When a concrete drum reverses, a screw must lift the batch up its outlet cone and over the mouth; this is the screw's last plate. The cone's inside radius falls from 691 to 300 mm over a length of 437 mm. Measured from the large end, the plate before it ends 78 mm in, on a straight radial edge from 110 mm radius out to the wall. From there the concrete must reach the mouth within a further 95 degrees of turn. Each pass moves about 25 litres, or 0.6 kN, with stones up to 60 mm. There are two screws per drum, so 600 plates a year.

A true screw surface is curved and would have to be pressed. For a quarter turn I can use a flat plate instead, if its two end edges lie in one plane. They do when both point to the same spot on the drum's axis, so I aim the mouth edge at the axis point of the first edge.

The first edge matches the previous plate, from 110 mm radius to the wall. The last runs from 90 mm radius out to the rim of the mouth, 95 degrees further round. The inner edge is a straight line between them, which leaves the middle open.

The outer edge is a curve that follows the cone with 0.1 mm clearance at whichever face comes closest, so the plate drops in and can be welded along its length. It is laser cut from 5 mm S355. The load of 0.6 kN is light, and the thickness is there for wear.

The part in OpenSCAD (millimetres):

```openscad
/*
Flight. The second plate of the discharge screw, which lifts the batch over the mouth.

The plate lies flat, one face on z = 0. Its origin is the point on the drum's axis at which both end edges aim,
78 mm in from the cone's large end, and x runs out along the first edge.
The constants count places along the drum's axis from the middle of its shell: the cone's large end is at -622, the mouth at -1059.
*/

$fn = 96;

DRUM_D = 1400;
SHELL_L = 1244;
WALL = 6;
TRACK_T = 3;
SHELL_R = DRUM_D / 2 - TRACK_T;
BORE_R = SHELL_R - WALL;
DISCHARGE_CONE = [300, BORE_R, 437, WALL];  // inside radii, length, wall
DISCHARGE_SLOPE = (BORE_R - DISCHARGE_CONE[0]) / DISCHARGE_CONE[2];
DISCHARGE_MOUTH = SHELL_L / 2 + DISCHARGE_CONE[2];
BLADE_T = 5;
BLADE_GAP = 0.1;
FLIGHT_KNEE = -700;  // where the two plates of the discharge screw meet
FLIGHT_EDGES = [[0, -250, 170], [95, FLIGHT_KNEE, 110], [190, -DISCHARGE_MOUTH, 90]];  // start, knee, end: angle, place on the wall, inner radius

function unit(v) = v / norm(v);

function polar(radius, angle) = [radius * cos(angle), radius * sin(angle), 0];

function wall_radius(z) = BORE_R + min(0, z + SHELL_L / 2) * DISCHARGE_SLOPE;

// An edge of the discharge screw, from the knee's point on the axis: to its inner corner, and to the wall.
function flight_ray(angle, z, inner) =
    let (ray = polar(wall_radius(z), angle) + [0, 0, z - FLIGHT_KNEE])
    [ray * (inner / wall_radius(z)), ray];

k = 1;

knee = [0, 0, FLIGHT_KNEE];
rays = [for (edge = [FLIGHT_EDGES[k], FLIGHT_EDGES[k + 1]]) flight_ray(edge[0], edge[1], edge[2])];
a = rays[0][0];
far_a = rays[0][1];
b = rays[1][0];
far_b = rays[1][1];

// The plate's own axes, seen from the drum.
x_dir = unit(far_a);
normal = unit(cross(far_a, far_b));
y_dir = cross(normal, x_dir);

function on_plate(p) = [p * x_dir, p * y_dir];

function clear(p) = norm([p.x, p.y]) < wall_radius(p.z) - BLADE_GAP;

// The farthest point along the ray at which both faces of the plate clear the wall.
function on_wall(ray, inside = 0, outside = 2) =
    let (middle = (inside + outside) / 2, p = knee + middle * ray)
    outside - inside <= 1e-6 ? on_plate(inside * ray)
    : clear(p) && clear(p + BLADE_T * normal) ? on_wall(ray, middle, outside)
    : on_wall(ray, inside, middle);

rim = [for (t = [0:60]) on_wall(far_a + (far_b - far_a) * (t / 60))];

linear_extrude(height = BLADE_T)
    polygon(concat(rim, [on_plate(b), on_plate(a)]));
```
